Rear housing of a stepper motor. Datum: axis and stator end face; depths run rearward.

- Stator: 48.2 mm bore; the rotor clears it by 0.1 mm. Poles every 30 degrees from 15. Winding: twelve-sided, 38 mm radius to its flats at the poles and 38.9 mm to its corners, 8.5 mm deep; inside, 25.7 mm radius stays free at the poles. Its board and leads behind reach 12.3 mm deep, and under the cable plate no higher than y = 35.2, save where the power cores rise; terminals reach 42.5 mm radius at 30, 120, 210 and 300 degrees.
- Bearing: 35 x 11 mm, front face at 2.5 mm; 2 mm of spring and shim behind. Shaft tail 8 mm.
- M4 screws from both ends at (38.5, -24) and quarter turns; 3 mm earth pin at (38.5, -18), 4.5 mm deep.
- Cover: seal face at 18 mm, 79 mm hollow.
- Sensor board: seat at 20.5 mm, M3 screws on 26 mm radius at 30, 150 and 270 degrees.
- Cable plate: flat at y = 42.5, M3 at x = ±11.5, depth 9 mm. It brings the protective earth, so the flat stays bare metal; a hood 35 mm wide seals round it. Power and signal cores enter here, kept apart.
- Loads: 60 N radial, 60 N axial; 100 °C.
- 10,000 a year.

The bearing seat must share the stator's axis, because the rotor has only 0.1 mm round it. The rest is a hollow with many bosses, so at 10,000 a year I die-cast A380 and machine the faces that matter.

Walls and floor are 3 mm round a room 15 mm deep. Its pockets reach into the ears for the terminals. A central hub holds the bearing in a 35.02 mm seat, 15.5 mm deep from the joint. Six ribs on the hub line up with six poles; their tips are turned to 48.18 mm and enter the bore by 1.5 mm. Seat and tips are cut in one chucking.

The M4 holes go right through, so one thread serves both ends. Behind, a 2.5 mm high rim centres the cover, and three bosses of that height carry the board.

Power cores drop through an open notch. Signal cores take a sloping open duct with 1.5 mm of metal between it and the winding, which also screens them.

CAD program (CadQuery, mm):

```python
"""Rear bell. The stator's end face lies at z = 0 and the rear toward -z, so the brief's depths are negative here."""

import math
import cadquery as cq

FRAME = 85
HALF = FRAME / 2
RELIEF, EAR_R, ROOT_R = 28.5, 4, 5  # the corner reliefs that let a key reach the mounting screws
BELL = 18
TIE_AT = (38.5, -24)
EARTH_PIN_AT = (38.5, -18)
EARTH_PIN_HOLE_DEPTH = 5
SPRING_PIN_D = 3
STOCK = 0.6  # left on faces that are machined
DRAFT_OUT, DRAFT_IN = 1.2, 2.5
WALL = 3
ROOM_R, ROOM_DEPTH, ROOM_CORNER = HALF - WALL, 15, 2.5  # for the coil heads
SPIGOT, SPIGOT_BACK = 1.5, 0.3  # enters the stator's bore; the cut runs on behind the joint face
RIBS = 6
CAST_R = 1  # inside corners
REAR_SEAT = 35.02
REAR_HUB_D, POCKET_DEPTH, REAR_HOLE = 42, 15.5, 12
HUB_RIB_WIDTH = 5
BORE = 48.2
FIRST_POLE = 105
SHOE = 27
RIM_OUT, RIM_WALL, BOSS_HEIGHT, BOSS_D = 39.4, 1.8, 2.5, 7  # on the rear bell
BOARD_SCREW_CIRCLE = 26
BOARD_SCREW_ANGLES = (30, 150, 270)
HOOD_WIDTH = 35
PLATE_SCREWS = 23
PLATE_TAP = 8
PLATE_BOSS = 2.7
WIRE_NOTCH, WIRE_NOTCH_FROM = 8.5, 34  # for the phase leads alone, on the motor cable's side
DUCT_SIDES, DUCT_FRONT, DUCT_SLOPE, DUCT_WALL = (1.2, 7.4), 3, 32, 1.5
QUARTERS = (0, 90, 180, 270)


def turned(point, degrees):
    """A point turned about the axis; a corner radius behind its x and y is kept."""
    c, s = math.cos(math.radians(degrees)), math.sin(math.radians(degrees))
    return (point[0] * c - point[1] * s, point[0] * s + point[1] * c, *point[2:])


def polar(radius, degrees):
    return turned((radius, 0), degrees)


def rounded(shape, corners):
    """A sketch with its corners (x, y, radius) filleted."""
    for x, y, radius in corners:
        shape = shape.reset().vertices(cq.selectors.NearestToPointSelector((x, y, 0))).fillet(radius)
    return shape.reset()


def outline(corners):
    """A sketch through corners (x, y) or (x, y, radius)."""
    shape = cq.Sketch().polygon([c[:2] for c in [*corners, corners[0]]])
    return rounded(shape, [c for c in corners if len(c) > 2])


def revolved(corners):
    """Half a section (radius, z), revolved about z."""
    return cq.Workplane("XZ").placeSketch(outline(corners)).revolve(360.0, (0, 0, 0), (0, 1, 0))


def drafted(sketch, start, end, degrees):
    """A sketch extruded from z = start to z = end, narrowing by its draft."""
    solid = cq.Workplane("XY").placeSketch(sketch).extrude(abs(end - start), taper=degrees)
    return (solid if end > start else solid.mirror("XY")).translate((0, 0, start))


def lean(height, degrees):
    return height * math.tan(math.radians(degrees))


TIES = [turned(TIE_AT, a) for a in QUARTERS]
BOARD_SCREWS = [polar(BOARD_SCREW_CIRCLE, a) for a in BOARD_SCREW_ANGLES]
PLATE_HOLES = [(j * PLATE_SCREWS / 2, 0) for j in (-1, 1)]
BODY_CORNERS = [turned(c, a) for a in QUARTERS for c in ((HALF, RELIEF, EAR_R), (RELIEF, RELIEF, ROOT_R), (RELIEF, HALF, EAR_R))]


def room_outline():
    """The hollow of the bell: round, with a pocket in each ear."""
    side = RELIEF - WALL
    meet = math.sqrt(ROOM_R**2 - side**2)  # where the pocket's side runs into the round
    path = cq.Workplane("XY").moveTo(ROOM_R, 0)
    corners = []
    for a in QUARTERS:
        path = (
            path.lineTo(*turned((ROOM_R, side), a))
            .lineTo(*turned((meet, side), a))
            .threePointArc(polar(ROOM_R, a + 65), polar(ROOM_R, a + 90))
        )
        corners += [turned((ROOM_R, side, ROOM_CORNER), a), turned((meet, side, 1), a)]
    return rounded(cq.Sketch().face(path.close().val()), corners)


def room(mouth, floor):
    return drafted(room_outline(), mouth, floor, DRAFT_IN).faces("<Z").edges().fillet(CAST_R)


def hub_outline(hub, reach, width):
    """The hub's foot; the tips of its ribs are turned to fit six of the stator's poles."""
    half, pitch = width / 2, 360 / RIBS
    meet = math.sqrt(hub**2 - half**2)
    path = cq.Workplane("XY").moveTo(*turned((meet, -half), FIRST_POLE))
    corners = []
    for a in [FIRST_POLE + i * pitch for i in range(RIBS)]:
        path = (
            path.lineTo(*turned((reach, -half), a))
            .lineTo(*turned((reach, half), a))
            .lineTo(*turned((meet, half), a))
            .threePointArc(polar(hub, a + pitch / 2), turned((meet, -half), a + pitch))
        )
        for y in (-half, half):
            corners += [turned((reach, y, 1.2), a), turned((meet, y, 1.5 * CAST_R), a)]
    return rounded(cq.Sketch().face(path.close().val()), corners)


def rear_stud(inner, outer, root=CAST_R):
    """A rim or boss on the rear bell's back, with its machining stock."""
    top, slope = -BELL - BOSS_HEIGHT - STOCK, lean(BOSS_HEIGHT + STOCK, DRAFT_IN)
    inside = [(inner + slope, top), (inner, -BELL, CAST_R), (inner - 1, -BELL), (inner - 1, 1 - BELL)] if inner else [(0, top), (0, 1 - BELL)]
    return revolved([(outer + 1, 1 - BELL), (outer + 1, -BELL), (outer, -BELL, root), (outer - slope, top), *inside])


def joint_face_cut():
    """What is turned off the bell's inner end, about its joint face."""
    spigot = BORE / 2 - 0.01
    return revolved([(FRAME, 0), (FRAME, 5), (0, 5), (0, SPIGOT), (spigot - 0.3, SPIGOT), (spigot, SPIGOT - 0.3),
                     (spigot, -SPIGOT_BACK), (SHOE, -SPIGOT_BACK), (SHOE, 0)])


def wire_notch():
    """The phase leads' way up through the rear bell's top wall."""
    return drafted(outline([(-WIRE_NOTCH, WIRE_NOTCH_FROM), (0, WIRE_NOTCH_FROM), (0, HALF + 4), (-WIRE_NOTCH, HALF + 4)]), STOCK, -ROOM_DEPTH, DRAFT_IN)


def duct(wall=0):
    """The encoder cores' way, a ramp from the outlet's seat down through the rear face; with wall, the metal round it."""
    front, rear = DUCT_FRONT - BELL / 2, -BELL - BOSS_HEIGHT - 2 * STOCK
    sides = []
    for z in (front + 2, rear):
        spread, floor = wall + lean(front - z, DRAFT_IN), HALF - lean(front - z, DUCT_SLOPE) - wall / math.cos(math.radians(DUCT_SLOPE))
        left, right = DUCT_SIDES[0] - spread, DUCT_SIDES[1] + spread
        side = outline([(left, floor, CAST_R + wall), (right, floor, CAST_R + wall), (right, HALF + 6), (left, HALF + 6)])
        sides.append(side.moved(cq.Location((0, 0, z))))
    return cq.Workplane("XY").placeSketch(*sides).loft(ruled=True)


def rear_casting():
    """The joint face lies at z = 0."""
    floor, tip, seat = -ROOM_DEPTH, SPIGOT + STOCK, REAR_SEAT / 2 - STOCK / 2
    slope = lean(tip - floor, DRAFT_IN)
    hub = REAR_HUB_D / 2 + slope
    casting = drafted(outline(BODY_CORNERS), STOCK, -BELL, DRAFT_OUT)
    # the outlet's seat
    outlet = drafted(cq.Sketch().rect(HOOD_WIDTH + 1, 2 * (1 + STOCK)), STOCK, -BELL, DRAFT_OUT)
    casting = casting.union(outlet.translate((0, HALF - 1, 0)))
    casting = casting.cut(room(STOCK, floor).cut(duct(DUCT_WALL)))
    casting = casting.cut(wire_notch())
    # more thread for the plate's screw over the ear's pocket
    taper = lean(STOCK - floor, DRAFT_IN) / 2
    plate_boss = cq.Solid.makeCone(PLATE_BOSS + taper, PLATE_BOSS - taper, STOCK - floor,
                                   cq.Vector(-PLATE_SCREWS / 2, ROOM_R + 0.2, floor), cq.Vector(0, 0, 1))
    casting = casting.union(cq.Workplane(obj=plate_boss))
    foot = hub_outline(hub, BORE / 2 + STOCK + slope, HUB_RIB_WIDTH + 2 * slope)
    casting = casting.union(drafted(foot, floor, tip, DRAFT_IN))
    casting = (
        casting.edges()
        .filter(lambda e: abs(e.Center().z - floor) < 0.01 and math.hypot(e.positionAt(0.5).x, e.positionAt(0.5).y) < SHOE)
        .fillet(CAST_R)
    )
    casting = casting.cut(revolved([(0, tip), (seat, tip), (seat - slope, floor, CAST_R), (REAR_HOLE / 2 + 0.2, floor), (REAR_HOLE / 2, -BELL), (0, -BELL)]))
    casting = casting.union(rear_stud(RIM_OUT - RIM_WALL, RIM_OUT, CAST_R / 2))  # centres and carries the cover
    boss = rear_stud(0, BOSS_D / 2)
    for x, y in BOARD_SCREWS:
        casting = casting.union(boss.translate((x, y, 0)))
    return casting.cut(duct())


seat = REAR_SEAT / 2
bell = rear_casting().cut(joint_face_cut())
bell = bell.cut(revolved([(0, SPIGOT), (seat + 0.5, SPIGOT), (seat, SPIGOT - 0.5), (seat, -POCKET_DEPTH), (0, -POCKET_DEPTH)]))
# the studs and the outlet's seat are machined flat
bell = bell.intersect(
    cq.Workplane("XY", origin=(0, HALF - 2 * FRAME, -BELL - BOSS_HEIGHT))
    .box(2 * FRAME, 2 * FRAME, FRAME, centered=(True, False, False))
)
# M4, for a tie screw from one end and a cover screw from the other
bell = bell.cut(cq.Workplane("XY").pushPoints(TIES).circle(4 / 2).extrude(FRAME, both=True))
# M3
bell = bell.cut(cq.Workplane("XY", origin=(0, 0, -ROOM_DEPTH + 1)).pushPoints(BOARD_SCREWS).circle(3 / 2).extrude(-BELL))
# M3
bell = bell.cut(cq.Workplane("XZ", origin=(0, HALF, -BELL / 2)).pushPoints(PLATE_HOLES).circle(3 / 2).extrude(PLATE_TAP))
bell = bell.cut(cq.Workplane("XY").pushPoints([EARTH_PIN_AT]).circle(SPRING_PIN_D / 2).extrude(-EARTH_PIN_HOLE_DEPTH))

result = bell
```
